- Two of these, side by side, carry a pair of road wheels and rock about a central boss under a tracked vehicle.
- Datum: the pivot's axis; x along the vehicle, y up, in mm.
- Boss: mild steel, with a 34 spigot, 8 long, at 0/0.
- Wheel axles: M10 end bolts at 100/−52 and −166/−52.
- Swing: 12 degrees each way. At each end the upper edge meets a 34 diameter rubber buffer, centred at 85/12.6 or −100/27.1. Only the inner cheek of a pair reaches the buffers.
- Load: on a bump one wheel may take the whole 1,300 N of its bogie, half of it in each cheek.
- It runs in mud and stones inside the track.
- Wanted: 160 a year.

A flat plate can join all three points, and it must weld to a mild steel boss. I cut it by laser from 4 mm S235; half of the 8 mm spigot then stands out beyond it for the weld.

Each arm tapers from a 26 mm radius at the pivot to 14 mm at the axle, as the bending does. These radii also bring the straight upper edges on to the buffers at 12 degrees.

With 650 N on the long arm, the moment at the boss is 650 × 166 = 108 N m. The section beside the hole has 1,285 mm³, so the stress is 84 MPa. Six round holes between pivot and axles, 14 to 22 mm, lighten the arms. At the first hole of the long arm the stress is 64 MPa, so they do not set the strength.

The boss hole is 34.3 mm for an easy fit before welding. The axle holes are 10.5 mm, a close fit that keeps the wheels in line.

The model, in CadQuery:

```python
"""Bogie cheek. A rocker, whose arms meet the buffers."""

import math
import cadquery as cq


def sin(degrees):
    return math.sin(math.radians(degrees))


def cos(degrees):
    return math.cos(math.radians(degrees))


CLOSE_M10 = 10.5
CARCASS = 12
TREAD = 14
BOGIE_Z = 138
BOGIE_ARMS = (100, -166)  # toward the vehicle's end, and its middle. The short arm loads the end wheel, which the track pulls up.
WHEEL_D = 120
WHEEL_Z = TREAD + CARCASS + WHEEL_D / 2
CHEEK_T = 4
BOSS_SPIGOT = 34
CHEEK_ROOT, CHEEK_TIP, CHEEK_DROP = 26, 14, WHEEL_Z - BOGIE_Z
CHEEK_HOLES = ([(40, 20), (68, 16)], [(42, 22), (74, 20), (104, 18), (132, 14)])  # for each arm: distance from the pivot in x, and diameter


def sides(loop):
    return list(zip(loop, loop[1:] + loop[:1]))


def tangents(wheels):
    """For circles (u, v, radius) in anticlockwise order: the angle at which a taut band leaves each."""
    return [math.degrees(math.atan2(b[1] - a[1], b[0] - a[0]) - math.acos((a[2] - b[2]) / math.dist(a[:2], b[:2]))) for a, b in sides(wheels)]


def taut_band(wheels):
    """The outline of a taut band round circles."""
    leaves = tangents(wheels)
    rim = lambda wheel, angle: (wheel[0] + wheel[2] * cos(angle), wheel[1] + wheel[2] * sin(angle))
    outline = cq.Workplane("XY").moveTo(*rim(wheels[0], leaves[-1]))
    for k, (wheel, following) in enumerate(sides(wheels)):
        middle = leaves[k - 1] + (leaves[k] - leaves[k - 1]) % 360 / 2
        outline = outline.threePointArc(rim(wheel, middle), rim(wheel, leaves[k])).lineTo(*rim(following, leaves[k]))
    return outline.close()


cheek = cq.Workplane("XY")
for arm in BOGIE_ARMS:
    cheek = cheek.union(taut_band([(0, 0, CHEEK_ROOT), (arm, CHEEK_DROP, CHEEK_TIP)]).extrude(CHEEK_T / 2, both=True))

cheek = cheek.faces(">Z").workplane(origin=(0, 0, 0)).hole(BOSS_SPIGOT + 2 * 0.15)
for arm, holes in zip(BOGIE_ARMS, CHEEK_HOLES):
    for reach, d in [*holes, (abs(arm), CLOSE_M10)]:
        along = reach / abs(arm)
        cheek = (
            cheek.faces(">Z")
            .workplane(origin=(0, 0, 0))
            .pushPoints([(arm * along, CHEEK_DROP * along)])
            .hole(d)
        )

result = cheek
```
